Cap of an outrunner motor's rotor: it joins the magnet ring to the shaft and drives the propeller.
- Datum: motor axis and mounting face, z up, in mm.
- A steel ring, 42 outside and 39 bore, is pressed on from below up to z 18.5. It must stay tight at −15 °C.
- Fourteen magnets, 5 wide, are glued in the ring from z 10 to 17 and need even spacing.
- The stator inside is 35 across; its windings reach z 19.5. The fixed tube, 13 across, ends at z 22.
- The shaft is 6.03 at the hub, with a collar face at z 24.
- The propeller's plastic hub, 16 across, is clamped on top at z 29.
- 16,600 rpm and 0.43 N m. The rotor must be balanced, and the windings need air.
- 1,600 a year.

Everything here must run true, so the bell is turned from 7075-T6 and then milled.

The spigot is 39.06 mm, 0.06 mm over the ring's bore. Aluminium shrinks more than steel: from 20 to −15 °C the fit loses 39 × 11.5 × 10⁻⁶ × 35 = 0.016 mm, so it stays tight. The spigot's lower 1.5 mm is cut into a comb with fourteen gaps of 5.1 mm, which space the magnets without a jig.

Six windows, with 2.5 mm spokes between them, let air through. A groove inside the rim holds balancing putty, so nothing has to be ground away.

Friction alone is a poor drive for a plastic hub. Six spurs, 0.5 mm high, stand on the seat and sink in when the nut is tightened. At 60 MPa on the plastic they carry about 0.7 N m, against 0.43. A hollow under the seat saves mass.

CAD program (CadQuery, mm):

```python
"""Bell."""

import math
import cadquery as cq

STATOR_H = 7
STATOR_Z = 10
POLES = 14
MAGNET_W = 5
MAGNET_H = STATOR_H
MAGNET_Z = STATOR_Z
BELL_D = 42
SEAM_Z = 18.5
RING_BORE = 39
RING_PRESS = 0.06
COMB_H, COMB_PLAY = 1.5, 0.1  # the spigot ends in a comb that spaces the magnets
SPIGOT_Z, BELL_BORE, ROOF_Z, RIM_Z, SEAT_Z, SEAT_D = MAGNET_Z + MAGNET_H - COMB_H, 37.2, 24, 23.8, 29, 16
GROOVE_D, GROOVE_Z, GROOVE_W = 40, 19.3, 2.65  # for the balancing putty
HOLLOW, HOLLOW_H = (4.3, 7.3), 3  # under the propeller's seat
SPURS, SPUR_R, SPUR_H, SPUR_GAP = 6, 6.9, 0.5, 6  # they bite into the propeller's hub
SPOKES, SPOKE_W, BELL_WINDOW, WINDOW_R = 6, 2.5, (8.7, 18.7), 2.1
HUB_BORE = 6


def sector(radii, count, bar, corner, z, height):
    """One of count windows between spokes of width bar, centred on +x."""
    inner, outer = radii
    a, b = [math.pi / count - math.asin(bar / 2 / r) for r in radii]
    return (
        cq.Workplane(origin=(0, 0, z))
        .moveTo(inner * math.cos(a), -inner * math.sin(a))
        .lineTo(outer * math.cos(b), -outer * math.sin(b))
        .threePointArc((outer, 0), (outer * math.cos(b), outer * math.sin(b)))
        .lineTo(inner * math.cos(a), inner * math.sin(a))
        .threePointArc((inner, 0), (inner * math.cos(a), -inner * math.sin(a)))
        .close()
        .extrude(height)
        .edges("|Z")
        .fillet(corner)
    )


def turned(points):
    """A half section (radius, z) revolved about z."""
    return cq.Workplane("XZ").polyline(points).close().revolve(360, (0, 0, 0), (0, 1, 0))


BELL_TOP = [(SEAT_D / 2 - 0.3 - SPUR_H, SEAT_Z + SPUR_H), (SEAT_D / 2 + 0.7, SEAT_Z - 1), (BELL_D / 2 - 1.3, RIM_Z), (BELL_D / 2, RIM_Z - 1.3), (BELL_D / 2, SEAM_Z + 0.3)]
BELL_SPIGOT = [((RING_BORE + RING_PRESS) / 2 - 0.2, SPIGOT_Z), ((RING_BORE + RING_PRESS) / 2, SPIGOT_Z + 0.6), ((RING_BORE + RING_PRESS) / 2, SEAM_Z), (BELL_D / 2 - 0.3, SEAM_Z)]
BELL_INSIDE = [(BELL_BORE / 2, SPIGOT_Z), (BELL_BORE / 2, GROOVE_Z + GROOVE_W), (12, ROOF_Z)]


def spurs():
    """What is left of a turned rim on the propeller's seat, when a cutter has crossed it."""
    rim = turned([(SPUR_R, SEAT_Z), (BELL_TOP[0][0] + SPUR_H, SEAT_Z), BELL_TOP[0], (SPUR_R, SEAT_Z + SPUR_H)])
    cutter = (
        cq.Workplane(origin=(0, 0, SEAT_Z))
        .polarArray(SEAT_D / 2, 0, 360, SPURS)
        .box(SEAT_D, SPUR_GAP, SPUR_H, centered=(True, True, False))
    )
    return rim.cut(cutter)


hub = [(HUB_BORE / 2 + 0.3, ROOF_Z), (HUB_BORE / 2, ROOF_Z + 0.3), (HUB_BORE / 2, SEAT_Z), (BELL_TOP[0][0] + SPUR_H, SEAT_Z)]
groove = cq.Workplane(origin=(0, 0, GROOVE_Z)).circle(GROOVE_D / 2).extrude(GROOVE_W)
hollow = cq.Workplane(origin=(0, 0, ROOF_Z)).circle(HOLLOW[1]).circle(HOLLOW[0]).extrude(HOLLOW_H)
comb = (
    cq.Workplane(origin=(0, 0, SPIGOT_Z))
    .polarArray(RING_BORE / 2, 0, 360, POLES)
    .rect(4, MAGNET_W + COMB_PLAY)
    .extrude(COMB_H)
)
part = (
    turned(BELL_TOP[1:] + BELL_SPIGOT[::-1] + BELL_INSIDE + hub)
    .union(spurs())
    .cut(groove)
    .cut(hollow)
    .cut(comb)
)
window = sector(BELL_WINDOW, SPOKES, SPOKE_W, WINDOW_R, GROOVE_Z + GROOVE_W, SEAT_Z)
for i in range(SPOKES):
    part = part.cut(window.rotate((0, 0, 0), (0, 0, 1), i * 360 / SPOKES))

result = part
```
